- The fixed upper track of a caster's swivel: it passes the load from a ring of balls to the stem, and keeps dirt off them.
- Heights count from the face on which the stem's collar presses (z = 0, up positive).
- Stem: 9 mm shank through the centre; hexagon collar of 14 mm across flats on top. A second plate is clamped flat against the underside, and its level follows this part's thickness.
- Balls: 20 of 5 mm, centres on a 32.4 mm circle at z = −2.5.
- The fork's crown turns below. Its outer edge is rounded with a 3 mm radius centred 18.5 mm from the axis at z = −7.5, and is 43 mm across from there down.
- A 3 mm spanner must pass under a frame at z = 6.
- At most 55 mm across.
- Worst ball: about 310 N rolling, 500 N over a door strip.
- Indoors, occasional mopping; 500,000 a year.

Balls under 500 N would dent soft sheet, while a turned and hardened ring would cost far more at half a million a year. I draw the cap from 2 mm DC01, coin the groove, carbonitride it and plate it with zinc. The groove may still bed in slightly under the worst ball.

The groove's radius is 2.6 mm for a 2.5 mm ball, so the ball touches a narrow strip and not the whole width of the groove.

The middle is a flat dish 22 mm wide, with a 9.1 mm hole. The collar stands down in it, while the ridge over the balls rises only to z = 2. That leaves 4 mm under the frame for the 3 mm spanner.

Outside the groove the sheet falls to a narrow, sloping shoulder, then turns down into a rim 49 mm across that ends at z = −6. It hangs over the crown's rounded edge with a gap of about 1.2 mm: a shield, not a seal. The rim opens about 9 degrees toward its mouth, so it leaves the die freely.

The part in FreeCAD (millimetres):

```python
"""Cap. The upper race; its rim, trimmed level, hangs over the fork's crown and shields the track without sealing it."""

from math import asin, atan2, cos, hypot, sin
import FreeCAD as App
import Part
from FreeCAD import Vector

RIM_Z = -6
BALL_D, TRACK_R = 5, 2.6
UPPER_R = 16.2
UPPER_Z = -2.5
TRACK_OFF = TRACK_R - BALL_D / 2
SHANK_HOLE = 9.1
RACE_T = 2
CAP_D, DISH_R, DISH_BEND = 49, 11, 2
CREASE, CREASE_BEND = (21.2, 0.3), 1
SHOULDER, SHOULDER_BEND = (21.1, -3.8), 3
CAP_BENDS = [(SHANK_HOLE / 2, 0, 0),
             (DISH_R, DISH_BEND, -DISH_BEND),
             (UPPER_R, UPPER_Z - TRACK_OFF, TRACK_R + RACE_T),
             (*CREASE, -CREASE_BEND),
             (*SHOULDER, SHOULDER_BEND),
             (CAP_D / 2, RIM_Z, 0)]


def pressed_line(bends, inset=0):
    """The ends of straights laid tangent to the bends; inset goes down into the sheet."""
    points = []
    for (r0, z0, a), (r1, z1, b) in zip(bends, bends[1:]):
        slope = atan2(z1 - z0, r1 - r0) + asin((b - a) / hypot(r1 - r0, z1 - z0))
        up_r, up_z = -sin(slope), cos(slope)
        points.append(Vector(r0 + up_r * (a - inset), 0, z0 + up_z * (a - inset)))
        points.append(Vector(r1 + up_r * (b - inset), 0, z1 + up_z * (b - inset)))
    return points


def draw_line(points, bends):
    """Draws the straights from the first point on, joined by arcs about the bends."""
    edges = [Part.LineSegment(points[0], points[1]).toShape()]
    for i, (r, z, _) in enumerate(bends[1:-1]):
        before, start, end = points[2 * i + 1:2 * i + 4]
        centre = Vector(r, 0, z)
        outward = (before - centre) + (start - centre)
        middle = centre + outward * ((before - centre).Length / outward.Length)
        edges.append(Part.Arc(before, middle, start).toShape())
        edges.append(Part.LineSegment(start, end).toShape())
    return edges


def pressing(bends, thickness):
    """A round pressing of even thickness, pierced in the middle."""
    top, under = pressed_line(bends), pressed_line(bends, thickness)
    outline = draw_line(top, bends)
    outline.append(Part.LineSegment(top[-1], under[-1]).toShape())
    outline += draw_line(under[::-1], bends[::-1])
    outline.append(Part.LineSegment(under[0], top[0]).toShape())
    return Part.Face(Part.Wire(outline)).revolve(Vector(0, 0, 0), Vector(0, 0, 1), 360)


above_rim = Part.makeBox(2 * CAP_D, 2 * CAP_D, CAP_D, Vector(-CAP_D, -CAP_D, RIM_Z))

result = pressing(CAP_BENDS, RACE_T).common(above_rim)
Part.show(result)
```
